- This plate joins a robot's pedestal to the reducer on which the whole arm turns.
- Datum: centre of the pedestal's deck; z up, x rearward.
- Below: deck 270 mm square with a 160 mm bore; M10 threads at x, y ±110; a 6 mm dowel at (94, 118).
- Above: the reducer's fixed carrier, 132 mm across, its end face at z = 27. Eight M10 threads on a 102 mm circle, reached only from below through the bore, and a 6 mm dowel hole at radius 51, toward +x and midway between two threads. The carrier is open in the middle and holds grease: an O-ring of 56 mm bore in its end face seals it against the plate, and a taper plug M10x1 closes a grease port in the plate's centre.
- The reducer's case, 155 mm across, turns above z = 32. A stop dog sweeps round above z = 63.
- A 20 mm stop pin, pressed into the plate at x = 113, reaches from z = −15 to 75; a 20.25 mm hole in the deck lets it through. The drive can push the dog against it at z = 68 with 10.7 kN; a crash at full speed strikes harder and bends it.
- Loads: 1,200 N m about z, 1,300 N m tilting, 1 kN down.
- A 6 mm gauge pin for the axis's zero passes at (−30, 120).
- Indoors; 300 a year.

Tilting sets the layout. About the deck's edge, 1,300 N m pulls each far bolt with 1,300 / (2 × 0.245) = 2.7 kN, which is little for an M10, so the plate's task is to be stiff.

I cast it in grey iron in green sand. Everything is open to top or bottom, so it needs no core. An 11 mm slab joins four corner pads. Only these and a narrow ring round the bore rest on the deck, so little has to be milled. Diagonal ribs, 34 mm wide, run from the pads to a boss in the middle, about 175 mm across.

The boss ends at z = 30, 2 mm under the turning case. A 3 mm deep seat centres the carrier, and a 4 mm spigot centres the plate in the deck. From below, a 128 mm pocket takes the carrier's screw heads and leaves 18 mm of iron under them.

The stop pin's hole is reamed through 21.5 mm of metal, with a boss under the slab to give it that length. The pin is a lever: even if the deck holds its foot at z = −15, the drive's push loads the top of the plate's hole with at least 10.7 × 83 / 38.5 = 23 kN, and a crash that bends the pin loads it with more. I have not worked out how much that iron bears. If it breaks before the pin bends, the arm runs on past its stop. So before the first robot is delivered, one must be driven against the pin at full speed, with full load and the arm stretched out. The pin may bend, but the iron must not crack; if it does, the plate must be cast in ductile iron and the test repeated. After any such crash the pin is replaced, and the plate too if it shows a crack at the hole.

CAD program (CadQuery, mm):

```python
"""Base plate."""

import math
import cadquery as cq

DRAFT = 1  # degrees, on all faces that leave green sand
STOCK = 3  # machining allowance of the castings
LEAD = 0.5  # lead-in chamfer of seats and spigots
BREAK, CAST_R = 0.5, 1.5  # edges that a hand meets: the chamfer of cut ones, and the round of cast ones
TIGHT_IN_IRON = -0.01
CLOCK = 0.2  # of the drilled holes that a dowel only clocks
CLEARANCE = {10: 11}

CARRIER, OUT_PCD = 132, 102  # of the reducer
SPIGOT = 3  # how far a reducer's output enters its link
ZERO_PIN = 6
ZERO_1 = (-30, 120)
DECK, DECK_R = 270, 26
DECK_SEAT_D = 160
DECK_BOLTS, DECK_PIN = [(110, 110), (-110, 110), (-110, -110), (110, -110)], [(94, 118)]
STOP_X = 113
STOP_D = 20
PLATE_LOW, PLATE_TOP, PLATE_PAD, RIB_W, RIB_TOP, BOSS_D, BOSS_TOP, PLATE_POCKET = 11, 22, 55, 34, 25, 176, 30, 128
PLATE_SPIGOT, PLATE_SPIGOT_D, PAD_D, PAD_TOP = 4, DECK_SEAT_D - 0.25, 26, 23.5
STOP_BOSS = (42, 2)  # under the rear pad: diameter, and height over the deck
PLATE_FLOOR = BOSS_TOP - SPIGOT
OUT_GRIP = 18  # metal under the screws that hold a link to its reducer
PLATE_ROOF = PLATE_FLOOR - OUT_GRIP


def top(z):
    return cq.Workplane("XY", origin=(0, 0, z))


def turn(profile):
    """Revolves (radius, height) corners about the Z axis."""
    return cq.Workplane("XZ").polyline(profile).close().revolve(360, (0, 0, 0), (0, 1, 0))


def prism(sketch, low, high, draft):
    """Extrudes a sketch between two heights; it narrows from low to high."""
    body = cq.Workplane("XY").placeSketch(sketch).extrude(abs(high - low), taper=draft)
    if high < low:
        body = body.mirror("XY")
    return body.translate((0, 0, low))


def base_plate_casting():
    deck = cq.Sketch().rect(DECK, DECK).vertices().fillet(DECK_R)

    rib = prism(cq.Sketch().rect(2 * DECK, RIB_W), PLATE_TOP - 1, RIB_TOP + STOCK, 20)
    ribs = (
        rib.rotate((0, 0, 0), (0, 0, 1), 45)
        .union(rib.rotate((0, 0, 0), (0, 0, 1), -45))
        .intersect(prism(deck, PLATE_LOW, RIB_TOP + STOCK, DRAFT))
    )

    slab = prism(deck, PLATE_LOW, PLATE_TOP, DRAFT).faces(">Z").edges().fillet(CAST_R)

    plate = prism(deck, PLATE_LOW, -STOCK, DRAFT)
    for width, length in ((DECK - 2 * PLATE_PAD, 2 * DECK), (2 * DECK, DECK - 2 * PLATE_PAD)):
        plate = plate.cut(prism(cq.Sketch().rect(width + 4, length + 4), -STOCK, PLATE_LOW, 10))

    boss = turn([
        (0, -PLATE_SPIGOT - STOCK),
        (DECK_SEAT_D / 2 + STOCK, -PLATE_SPIGOT - STOCK),
        (DECK_SEAT_D / 2 + 6, PLATE_LOW),
        (BOSS_D / 2 + 2, PLATE_LOW),
        (BOSS_D / 2 + 2, PLATE_TOP),
        (BOSS_D / 2 - 3, BOSS_TOP + STOCK),
        (0, BOSS_TOP + STOCK),
    ])
    pad = prism(cq.Sketch().circle((PAD_D + 1) / 2), PLATE_TOP - 1, PAD_TOP, 10)
    stop = prism(cq.Sketch().slot(30, STOP_BOSS[0]), PLATE_LOW, STOP_BOSS[1], 5)
    return (
        plate.union(slab)
        .union(ribs)
        .union(boss)
        .union(pad.translate((STOP_X, 0, 0)))
        .union(pad.translate((-STOP_X, 0, 0)))
        .union(stop.translate((STOP_X - 15, 0, 0)))
    )


def rims(part, z, reach):
    """The edges at a height whose centres lie beyond a radius."""
    return part.edges().filter(
        lambda e: abs(e.Center().z - z) < 0.01 and math.hypot(e.Center().x, e.Center().y) > reach
    )


spigot = PLATE_SPIGOT_D / 2
plate = (
    base_plate_casting()
    .intersect(top(-PLATE_SPIGOT).rect(2 * DECK, 2 * DECK).extrude(PLATE_SPIGOT + BOSS_TOP))
    .cut(turn([(spigot - LEAD, -PLATE_SPIGOT), (spigot, LEAD - PLATE_SPIGOT), (spigot, 0), (DECK, 0), (DECK, -PLATE_SPIGOT)]))
    .cut(top(RIB_TOP).circle(DECK).circle(BOSS_D / 2 + 2).extrude(STOCK + 1))
)
plate = rims(plate, 0, DECK / 3).chamfer(BREAK)  # the pads
plate = rims(plate, RIB_TOP, 0.6 * DECK).chamfer(BREAK)  # the ribs' ends

seat = turn([
    (0, PLATE_FLOOR),
    (CARRIER / 2, PLATE_FLOOR),
    (CARRIER / 2, BOSS_TOP - LEAD),
    (CARRIER / 2 + LEAD, BOSS_TOP),
    (0, BOSS_TOP),
])
plate = (
    plate.cut(top(PLATE_ROOF).circle(PLATE_POCKET / 2).extrude(-BOSS_TOP))
    .cut(seat)
    .cut(top(0).pushPoints(DECK_PIN).circle((6 + CLOCK) / 2).extrude(9))
)

plate = plate.copyWorkplane(top(RIB_TOP)).pushPoints(DECK_BOLTS).hole(CLEARANCE[10])
plate = plate.copyWorkplane(top(PAD_TOP)).pushPoints([(STOP_X, 0)]).hole(STOP_D)
plate = plate.copyWorkplane(top(PLATE_TOP)).pushPoints([ZERO_1]).hole(ZERO_PIN)
plate = plate.copyWorkplane(top(PLATE_FLOOR)).pushPoints([(OUT_PCD / 2, 0)]).hole(6 + TIGHT_IN_IRON, 8)
plate = plate.copyWorkplane(top(PLATE_FLOOR)).pushPoints([(OUT_PCD / 2, 0)]).hole(6 + TIGHT_IN_IRON - 0.2, 9)
plate = plate.copyWorkplane(top(PLATE_FLOOR)).polarArray(OUT_PCD / 2, 22.5, 360, 8).hole(CLEARANCE[10])
plate = plate.copyWorkplane(top(PLATE_FLOOR)).pushPoints([(0, 0)]).hole(10)

result = plate
```
